A servo motor's side needs a small warning mark that stays on through coolant, wiping and a hot painted aluminium surface. It goes on a flat panel 47 mm high, centred 10 mm behind the joint with the front flange and 3 mm below the shaft axis, and it must not cross that joint or the grooves above and below the panel. People should know it for a warning by its outline alone, before they can read any print. The machine shop sticks on 3,000 a year by hand.

A triangle with its point up is the shape people read as a warning, so the blank is an equilateral triangle. It is cut from 0.2 mm self-adhesive polyester film, which stands coolant and wiping better than paper. A steel-rule die is cheap and cuts the outline in one stroke.

The sides are 17 mm before rounding. With 1.5 mm corners the label measures about 14.8 mm wide and 13.2 mm high. Centred 10 mm behind the flange joint, it stays 2.6 mm clear of it, and the grooves are well away above and below. The rounded corners matter most on a part that gets wiped: a sharp point of film is the first place to lift.

CAD program (FreeCAD, mm):

```python
"""Warning label."""

import math
import FreeCAD as App
import Part
from FreeCAD import Vector

WARNING_SIDE = 17
FILM = 0.2


def polar(radius, angle):
    return radius * math.cos(math.radians(angle)), radius * math.sin(math.radians(angle))


def ring_of(radius, count, first):
    return [polar(radius, first + k * 360 / count) for k in range(count)]


corners = [Vector(x, y, 0) for x, y in ring_of(WARNING_SIDE / math.sqrt(3), 3, 90)]
label = Part.Face(Part.makePolygon(corners + corners[:1])).extrude(Vector(0, 0, FILM))
upright = [e for e in label.Edges if abs(e.Length - FILM) < 1e-6]
label = label.makeFillet(1.5, upright)

result = label
Part.show(result)
```
